An operator sets the tilt of a robot's welding torch by moving its clamp along a plate. Please design the plate. Datum: the centre about which the clamp is shifted, x outward, z up.

- Carrying arm: flat face along z = 110. M6 screws at x = -37 and -18, 4 mm dowels at x = -27.5 and -6.
- Clamp: two shoulder screws, 6 mm across, 16.16 mm apart. Their shoulders are 16 mm long, and 6 mm of that belongs in the clamp.
- Moving the clamp up by one place must turn it by 9°. The lowest screw sits 22° above the x axis. Six places are needed.

Torch and cable drag weigh 50 N, acting 125 mm outward from the nearer arm screw. The torch must return to its angle without measuring. Spatter and heat from the arc below. One per robot, 200 robots a year.

Holes, not a slot: a slot would have to be measured at each change, while a reamed hole brings the torch back by itself.

Each move puts the lower screw where the upper one was. With screws 16.16 mm apart and 9° per step, the row's radius is 16.16/(2 sin 4.5°) = 103 mm. Six places need seven holes; the row has ten, from 22° to 103°. A second row of ten lies at 124 mm. Its holes are 19.5 mm apart, so this clamp can't use them. They and the first row's last three can be left out, which saves 13 reamed holes a plate.

The plate is a ring sector from 94 to 132 mm radius, laser-cut from 6061. It is 10 mm thick, because the 16 mm shoulders need 6 mm in the clamp. The 6 mm holes and the dowels' are then reamed on the mill; the arm screws get 6.6 mm.

Bending is slight. Across a pair of holes about 1,700 mm³ of section modulus remains, and 50 N × 125 mm gives under 4 MPa. The thinnest web, between a dowel and a tilt hole, is 2.3 mm.

The model, in FreeCAD:

```python
"""Arc plate. About the arc's centre, drawn flat: y is the brief's z, and z = 0 is the face toward the arm."""

import math
import FreeCAD as App
import Part
from FreeCAD import Vector


def polar(r, angle):
    return Vector(r * math.cos(math.radians(angle)), r * math.sin(math.radians(angle)), 0)


CLEAR = {3: 3.4, 4: 4.5, 5: 5.5, 6: 6.6, 8: 9, 10: 11, 12: 13.5, 14: 15.5}
ARM_Z = 632
ARM_SCREWS_X = (45, 64)
ARM_SCREW = 6
ARM_DOWELS_X = (sum(ARM_SCREWS_X) / 2, 76)
ARM_DOWEL = 4
ARC_X, ARC_Z, ARC_IN, ARC_OUT, ARC_FROM, ARC_TO, ARC_T = 82, 522, 94, 132, 17, 113, 10
ARC_ROWS, ARC_FIRST, ARC_STEP, ARC_HOLES = (103, 124), 22, 9, 10
FITTED_D = 6


def drilled(points, d, depth):
    return [Part.makeCylinder(d / 2, depth, p) for p in points]


def arc_hole(row, k):
    return polar(ARC_ROWS[row], ARC_FIRST + k * ARC_STEP)


ARC_PATTERN = [arc_hole(row, k) for k in range(ARC_HOLES) for row in (0, 1)]
ARC_FIXINGS, ARC_DOWELS = ([Vector(x - ARC_X, ARM_Z - ARC_Z, 0) for x in places] for places in (ARM_SCREWS_X, ARM_DOWELS_X))

ARC_MID = (ARC_FROM + ARC_TO) / 2
outline = Part.Wire([
    Part.Arc(polar(ARC_OUT, ARC_FROM), polar(ARC_OUT, ARC_MID), polar(ARC_OUT, ARC_TO)).toShape(),
    Part.LineSegment(polar(ARC_OUT, ARC_TO), polar(ARC_IN, ARC_TO)).toShape(),
    Part.Arc(polar(ARC_IN, ARC_TO), polar(ARC_IN, ARC_MID), polar(ARC_IN, ARC_FROM)).toShape(),
    Part.LineSegment(polar(ARC_IN, ARC_FROM), polar(ARC_OUT, ARC_FROM)).toShape(),
])
plate = Part.Face(outline).extrude(Vector(0, 0, ARC_T))
corners = [e for e in plate.Edges if abs(e.Vertexes[0].Z - e.Vertexes[-1].Z) > ARC_T / 2]
plate = plate.makeFillet(4, corners)

holes = drilled(ARC_PATTERN, FITTED_D, ARC_T)
holes += drilled(ARC_DOWELS, ARM_DOWEL, ARC_T)
holes += drilled(ARC_FIXINGS, CLEAR[ARM_SCREW], ARC_T)

result = plate.cut(holes)
Part.show(result)
```
